Under each rotor of a cargo drone, this part closes the motor pod from below: it keeps spray off the wiring and lets cooling air in.

Datum: the rotor's axis where it crosses the arm tube's axis; x outward, z up.

- Motor mount: flat underside at z = 23, with a groove of 25 mm radius about the tube's axis, and M4 threads at (−42, ±31) and (32, 0).
- Collar above: its lower edge is at z = 15, rising between x = −41 and −46 to z = 30. It is round at 78 mm radius, with a snout to x = 83, 44 mm wide at its end, and flats at y = ±72.5, then 121 mm wide inboard. M3 nuts sit on it at z = 23, radius 70.5, ±58° from x.
- Tube clamp: x = −129.5 to −54, radius 28.5, with a pad to z = −30.5. From z = 30 down to −8 it is 78 mm wide, and under that M5 heads reach z = −13 at x = −120 and −66, y = ±32. At x = −121 a bolt head, 8.5 across, goes 5 mm below the pad, to z = −35.5.
- Air inlets: at least 600 mm², facing down.
- Hosing, stones, 40 °C.
- 12,000 a year.

PA6-GF30 takes stones and the motor's warmth, and at 12,000 a year a mould can give the shape for nothing extra. The wall is 2 mm, with 1.5° of draft.

The shell is a shallow drum under the motor that runs into a keel round the tube and clamp. Its floor is at z = −33, just under the clamp's pad, so the bolt's head gets a slot instead of a deeper keel. The inboard end is cut out for tube and clamp with 0.6 mm to spare.

The rim follows the collar's stepped edge 0.3 mm below it, so that the screws pull the cover against the mount and not against the collar. Three posts reach up to z = 23, the front one on into the mount's groove, with wells for M4 heads; two slimmer columns take the M3 screws that pin the collar's rim.

Eight slots, four to each side of the motor, face down. After draft they give about 750 mm². Slanting ribs mark the inboard flanks.

The model, in CadQuery:

```python
"""Pod cover."""

import math
import cadquery as cq

SIDES = (-1, 1)
CLEAR = {3: 3.4, 4: 4.5, 5: 5.5, 6: 6.6, 8: 9}  # clearance holes, ISO 273
ROOT_R = 1  # in the inside corners of mouldings


def sin(degrees):
    return math.sin(math.radians(degrees))


def cos(degrees):
    return math.cos(math.radians(degrees))


def tan(degrees):
    return math.tan(math.radians(degrees))


def polar(radius, angle):
    return radius * cos(angle), radius * sin(angle)


def both_sides(half):
    """An outline that is symmetric about x, from its left half."""
    return list(half) + [(x, -y, *rest) for x, y, *rest in half[::-1] if y]


def together(parts):
    """Several bodies on one workplane."""
    group = cq.Workplane()
    for part in parts:
        group.add(part)
    return group


def outline(points, z):
    """A flat wire at height z through points (x, y) or (x, y, corner radius)."""
    wire = cq.Wire.makePolygon([cq.Vector(p[0], p[1], z) for p in points], close=True)
    for x, y, radius in (p for p in points if len(p) == 3 and p[2]):
        corner = min(wire.Vertices(), key=lambda v: (v.Center() - cq.Vector(x, y, z)).Length)
        wire = wire.fillet2D(radius, [corner])
    return wire


def prism(points, start, end, plane="XY"):
    """An outline in a plane, drawn from start to end along the plane's normal."""
    return cq.Workplane(plane).workplane(offset=start).polyline(points).close().extrude(end - start)


def drafted(points, start, end, draft=1):
    """An outline that narrows by its draft as it is drawn from start to end."""
    clockwise = sum(a[0] * b[1] - b[0] * a[1] for a, b in zip(points, points[1:] + points[:1])) < 0
    wires = [outline(inset(points[::-1] if clockwise else points, abs(at - start) * tan(draft)), at) for at in (start, end)]
    return cq.Workplane(obj=cq.Solid.makeLoft(wires, True))


def peg(d, at, way, length, draft=0.6):
    """A boss or a cored hole, of that diameter where it starts; it widens from there."""
    return cq.Workplane(obj=cq.Solid.makeCone(d / 2, d / 2 + length * tan(draft), length, cq.Vector(at), cq.Vector(way)))


def oblong(x0, x1, y0, y1, radius=0):
    return [(x0, y0, radius), (x1, y0, radius), (x1, y1, radius), (x0, y1, radius)]


def rod(d, at, way, length):
    return cq.Workplane(obj=cq.Solid.makeCylinder(d / 2, length, cq.Vector(at), cq.Vector(way)))


def turned(profile):
    """A body of revolution about z from its half section (r, z)."""
    return cq.Workplane("XZ").polyline(profile).close().revolve(360, (0, 0, 0), (0, 1, 0))


def inset(points, by):
    """The same outline, anticlockwise, with every side moved inward."""
    moved = []
    for before, here, after in zip(points[-1:] + points, points, points[1:] + points[:1]):
        a = cq.Vector(here[0] - before[0], here[1] - before[1], 0).normalized()
        b = cq.Vector(after[0] - here[0], after[1] - here[1], 0).normalized()
        step = (cq.Vector(-a.y, a.x, 0) + cq.Vector(-b.y, b.x, 0)) * (by / (1 + a.dot(b)))
        moved.append((here[0] + step.x, here[1] + step.y, *(max(r - by * math.copysign(1, a.cross(b).z), 1) if r else 0 for r in here[2:])))
    return moved


def bounded(faces):
    """The convex solid behind faces, each a point and its outward normal."""
    solid = cq.Workplane().box(4000, 4000, 4000)
    for at, normal in faces:
        solid = solid.cut(rod(8000, at, normal, 8000))
    return solid


def pebble(faces, radius, wall=0):
    """A convex solid with all its edges rounded; with a wall, the room inside it."""
    core = bounded([(cq.Vector(at) - cq.Vector(normal).normalized() * radius, normal) for at, normal in faces])
    skin = core.solids().val().shell([], radius - wall)
    outer = max(skin.Shells(), key=lambda shell: shell.Area())
    return cq.Workplane(obj=cq.Solid.makeSolid(outer))


def inside_corners(part, where):
    """Those of the chosen edges at which two walls meet in a notch."""
    solid = part.solids().val()
    faces = [(face, face.Edges()) for face in solid.Faces()]
    corners = []
    for edge in filter(where, solid.Edges()):
        middle = edge.positionAt(0.5)
        a, *others = [face.normalAt(middle) for face, edges in faces if any(edge.isSame(e) for e in edges)]
        if any(math.degrees(a.getAngle(b)) > 50 and solid.isInside(middle + (a - b) * 0.06) for b in others):
            corners.append(edge)
    return corners


def flanks(points, z=0, lean=0, only=None):
    """The faces that stand on an anticlockwise outline at height z, leaning in by an angle as they go up."""
    faces = []
    for k, (a, b) in enumerate(zip(points, points[1:] + points[:1])):
        start, end = cq.Vector(a[0], a[1], z), cq.Vector(b[0], b[1], z)
        inward = cq.Vector(a[1] - b[1], b[0] - a[0], 0).normalized()
        if only is None or k in only:
            faces.append((start, (end - start).cross(inward * sin(lean) + cq.Vector(0, 0, cos(lean)))))
    return faces


def lid_at(z):
    return [((0, 0, z), (0, 0, 1))]


def floor_at(z):
    return [((0, 0, z), (0, 0, -1))]


ABOVE, BELOW = (0, 0, 1), (0, 0, -1)
ALONG_X = "YZ"  # outlines in (y, z), drawn along x
ALONG_Y = "XZ"  # outlines in (x, z), drawn along -y
TUBE_D = 50
MOUNT_TOP = 30
MOUNT_PLATE = 23
COVER_SCREWS = [(-42, -31), (-42, 31), (32, 0)]
CAP_R = 28.5
POD_R = 78
POD_FLAT = 72.5
POD_RIM = 45
POD_BOTTOM = -33
POD_NOSE = 80
POD_TAIL = -135.5
POD_WALL, POD_DRAFT, SHUT_OFF = 2, 1.5, 3.5
BOX_X = (-133, -79)
BOX_HALF = 60
COLLAR_Z, POD_SEAM, SEAM_GAP = 15, [(-46, MOUNT_TOP), (-41, 15)], 0.3  # collar and cover meet at z = 30 inboard, and lower round the motor
WAIST = [(-24, POD_FLAT), (BOX_X[1], BOX_HALF + 0.5)]
POD_PLAN = both_sides([(90, POD_FLAT), *WAIST, (POD_TAIL - 0.4, BOX_HALF + 0.5, 3.5)])
KEEL = both_sides([(POD_NOSE, 24), (-20, 45), (POD_TAIL + 3, 45)])
PANELS, PANEL_Z, PANEL_LEAN = oblong(POD_TAIL, -44, -BOX_HALF, BOX_HALF), 24, 20
PANEL_RIBS, RIB_SLANT = (-111, -97, -76), 28
SNOUT = both_sides([(POD_NOSE + 3, 22), (60, 28)])
COLLAR_ANGLES = (-58, 58)
COLLAR_SCREW_R = 70.5
NOTCH_Z = 23
COLLAR_SEAT = 11.5
COLLAR_SCREWS, POST_STEP = [polar(COLLAR_SCREW_R, angle) for angle in COLLAR_ANGLES], MOUNT_PLATE - 3.5
POD_INLETS = [side * angle for side in SIDES for angle in (72, 83, 94, 105)]  # the motor's air comes in from below


def under_seam(gap=0):
    line = [(-200, POD_SEAM[0][1]), *POD_SEAM, (200, COLLAR_Z)]
    return prism([*((x - gap, z - gap) for x, z in line), (200, -100), (-200, -100)], -150, 150, ALONG_Y)


def pod_body(wall=0):
    """The lump under the collar; with the wall, the room inside it."""
    top, side = lid_at(POD_RIM), lambda radius, z: (radius - wall - (COLLAR_Z - z) * tan(POD_DRAFT), z)
    drum = turned([(0, wall - 2), (50, wall - 2), side(POD_R, 12.5 + 0.6 * wall), side(POD_R, POD_RIM), (0, POD_RIM)]).intersect(
        bounded(flanks(inset(POD_PLAN, wall + 0.6), COLLAR_Z, -POD_DRAFT, (0, 1, 5, 6))))
    chamfers = flanks(KEEL, -14, -42, (1, 3))
    keel = pebble(flanks(KEEL, 0, -POD_DRAFT, (0, 1, 3, 4, 5)) + flanks(KEEL, 0, -SHUT_OFF, (2,)) + chamfers + flanks(KEEL, -6, -20, (0, 4)) + flanks(KEEL, 2, -18, (5,)) + flanks(KEEL, -10, -33, (2,))
                  + floor_at(POD_BOTTOM) + top, 3, wall)
    keel = keel.intersect(
        turned([(0, -50), side(POD_R - 1, -50), side(POD_R - 1, 50), (0, 50)])
        .union(cq.Workplane().box(150, 120, 100).translate((-75, 0, 0))))
    panels = pebble(flanks(PANELS, MOUNT_TOP, -POD_DRAFT, (0, 1, 2)) + flanks(PANELS, MOUNT_TOP, -SHUT_OFF, (3,)) + flanks(PANELS, PANEL_Z, -PANEL_LEAN, (0, 2)) + flanks(KEEL, -14, -60, (1, 3))
                    + [((-117, end * BOX_HALF, PANEL_Z), (-0.3, end, -0.53)) for end in SIDES] + floor_at(-20) + flanks(PANELS, 8, -30, (3,)) + top, 2.5, wall)
    waist = pebble(flanks(both_sides(WAIST), MOUNT_TOP, -POD_DRAFT, (0, 2)) + flanks(both_sides(WAIST), 11, -50, (0, 2)) + [((BOX_X[1] + 3, 0, PANEL_Z), (-1, 0, -0.6)), ((-30, 0, COLLAR_Z), (1, 0, -0.3))]
                   + floor_at(-10) + top, 2.5, wall)
    blister = pebble(flanks(oblong(42, 64, -11, 11), POD_BOTTOM, -8) + floor_at(POD_BOTTOM - 4) + lid_at(0), 3, wall)
    snout = pebble(flanks(SNOUT, COLLAR_Z, -POD_DRAFT) + flanks(SNOUT, -3, -33, (3,)) + flanks(SNOUT, -3, -20, (0, 2)) + floor_at(-20) + top, 2.5, wall)
    return drum.union(together([keel, panels, waist, blister, snout]))


def pod_wells():
    return [peg(8.4, (x, y, POST_STEP), BELOW, 60) for x, y in COVER_SCREWS] + [peg(6.4, (x, y, COLLAR_SEAT), BELOW, 20) for x, y in COLLAR_SCREWS]


def pod_outside():
    rib = prism([(-3.6, -0.4), (3.6, -0.4), (0, 1.2)], 6, 40, ALONG_Y).intersect(bounded([((0, -6, -0.4), (0, 0.3, 1))]))
    ribs = [
        rib.rotate((0, 0, 0), (0, 0, 1), RIB_SLANT)
        .rotate((0, 0, 0), (1, 0, 0), 90 + PANEL_LEAN)
        .translate((x, -BOX_HALF, PANEL_Z))
        for x in PANEL_RIBS
    ]
    return (
        pod_body()
        .union(together(drafted(oblong(x - 1.1, x + 1.1, -16, 16), POD_BOTTOM + 1, POD_BOTTOM - 4, 2) for x in (-22, 8)))
        .union(together([*ribs, *(rib.mirror("XZ") for rib in ribs)]))
        .cut(together(pod_wells()))
    )


def make_pod_cover():
    half = CAP_R + 0.6
    outside = pod_outside()
    cover = outside.cut(pod_body(POD_WALL)).intersect(under_seam(SEAM_GAP))

    cover = cover.union(together(peg(12.4, (x, y, MOUNT_PLATE), BELOW, 60).intersect(outside) for x, y in COVER_SCREWS))
    post = turned([(0, 0), (4.9, 0), (4.7, COLLAR_SEAT + 1), (3.6, COLLAR_SEAT + 3), (3.5, NOTCH_Z - POD_WALL), (0, NOTCH_Z - POD_WALL)])
    cover = cover.union(together(post.translate((x, y, 0)).intersect(outside) for x, y in COLLAR_SCREWS))
    cover = cover.union(rod(12, (*COVER_SCREWS[2], MOUNT_PLATE), ABOVE, 5).intersect(rod(TUBE_D, (0, 0, 0), (1, 0, 0), POD_NOSE)))  # the front post bears in the mount's groove

    cover = cover.cut(together([rod(CLEAR[4], (x, y, POST_STEP), ABOVE, 7) for x, y in COVER_SCREWS] + [peg(CLEAR[3], (x, y, COLLAR_SEAT), ABOVE, 12) for x, y in COLLAR_SCREWS]))
    cover = cover.cut(prism([(-half, -half + half - 1 - (half - 1)), (half, -half), (half, half - 1), (half + 1.5, 40), (-half - 1.5, 40), (-half, half - 1)], -145, -112, ALONG_X)) if False else cover.cut(clamp_room(half))
    cover = cover.cut(drafted(oblong(-145, -113, -8.5, 8.5, 2), -20, POD_BOTTOM - 1, 3))
    cover = cover.cut(together(drafted(oblong(52, 68.5, -3.5, 3.5, 2.5), 14, -3, 2).rotate((0, 0, 0), (0, 0, 1), angle) for angle in POD_INLETS))
    return cover.newObject(inside_corners(cover, lambda edge: edge.Length() > 60)).fillet(ROOT_R)


def clamp_room(half):
    """For the tube and its clamp."""
    corners = [(-half, -half, half - 1), (half, -half, half - 1), (half + 1.5, 40), (-half - 1.5, 40)]
    wire = outline(corners, -145)
    solid = cq.Solid.extrudeLinear(wire, [], cq.Vector(0, 0, 33))
    return cq.Workplane(obj=solid.moved(cq.Location(cq.Plane.named(ALONG_X))))


result = make_pod_cover()
```
